Four small infrared rangefinders need a light carrier across the front of a walking robot, and one is wanted a year. Take the middle of its rear edge as datum: an aluminium angle, 140 mm long and centred, lies on top, reaching 28.5 mm forward, with M2 screws 18.5 mm forward and 18.5 mm to each side, an M3 screw 15.5 mm forward and 27 mm right, and a grommet 18.5 mm forward and 42 mm right whose 16 mm lip hangs below the angle. The outer two rangefinders hang underneath, 142 mm out, on M2 screws 8 and 45 mm forward, with sockets facing inward and leads that come from above; a front rail and a sensor bracket share screws 45 mm forward, 18.5 mm to each side, and the robot may be at most 350 mm wide.

The sensors weigh a few grams each, so a flat 2 mm ABS sheet will carry them. It is milled from sheet, which gives the outline, the notches and every hole in one clamping; a laser would melt the edges of ABS and give off hydrogen cyanide.

The plate is 300 mm wide, 8 mm beyond the outer sensors' screws and well inside the limit. It is 52 mm deep, which leaves 7 mm in front of the forward screws and 8 mm behind the rear ones.

A round notch of 20 mm radius, 16 mm deep, is cut into the rear edge beside each outer sensor, centred 113 mm out. The leads drop through it and turn forward under the plate to the inward-facing sockets, and the round shape leaves no sharp corner to crack. The grommet's lip sits at the level of the plate, so the hole there is 17 mm across and lets the angle alone hold the grommet.

CAD program (FreeCAD, mm):

```python
"""Head plate."""

import FreeCAD as App
import Part
from FreeCAD import Vector

M2_HOLE, M3_HOLE = 2.4, 3.4
HEAD_ANGLE_T = 1.5
HEAD_L, HEAD_W, HEAD_T = 300, 52, 2
HEAD_FRONT = -HEAD_ANGLE_T - HEAD_W
NOTCH_Y, NOTCH_R, NOTCH_DEPTH = 113, 20, 16
LEAD_HOLE_Y, LEAD_HOLE = 42, 12  # for the leads of the two middle rangefinders
GROMMET_D = 16
SENSOR_HOLES = 37
END_SENSOR_X, END_SENSOR_Y, MID_SENSOR_X = -28, 142, -20
RAIL_SCREW_X = END_SENSOR_X - SENSOR_HOLES / 2
RAIL_SCREW_YS = (-END_SENSOR_Y, -SENSOR_HOLES / 2, SENSOR_HOLES / 2, END_SENSOR_Y)
HEAD_BOARD_X = -17
BOARD_SCREW_Y = 27
HEAD_ANGLE_TOP_HOLES = [(MID_SENSOR_X, s * SENSOR_HOLES / 2, M2_HOLE) for s in (-1, 1)] + [(HEAD_BOARD_X, BOARD_SCREW_Y, M3_HOLE), (MID_SENSOR_X, LEAD_HOLE_Y, LEAD_HOLE)]


def make_head_plate():
    """The bar that carries the rangefinders; the leads of the outer two pass through its notches.

    Forward is -x, right is +y and the underside is z = 0; the middle of the rear edge lies at x = -1.5.
    """
    plate = Part.makeBox(HEAD_W, HEAD_L, HEAD_T, Vector(HEAD_FRONT, -HEAD_L / 2, 0))
    corners = [e for e in plate.Edges if abs(e.BoundBox.ZLength - HEAD_T) < 0.01]
    plate = plate.makeFillet(1, corners)

    holes = [(HEAD_FRONT + HEAD_W + NOTCH_R - NOTCH_DEPTH, s * NOTCH_Y, 2 * NOTCH_R) for s in (-1, 1)]
    holes += [(RAIL_SCREW_X, y, M2_HOLE) for y in RAIL_SCREW_YS]
    holes += [(RAIL_SCREW_X + SENSOR_HOLES, s * END_SENSOR_Y, M2_HOLE) for s in (-1, 1)]
    holes += HEAD_ANGLE_TOP_HOLES
    holes.append((MID_SENSOR_X, LEAD_HOLE_Y, GROMMET_D + 1))  # room for the grommet's lip
    for x, y, d in holes:
        plate = plate.cut(Part.makeCylinder(d / 2, HEAD_T + 2, Vector(x, y, -1)))
    return plate


result = make_head_plate()
Part.show(result)
```
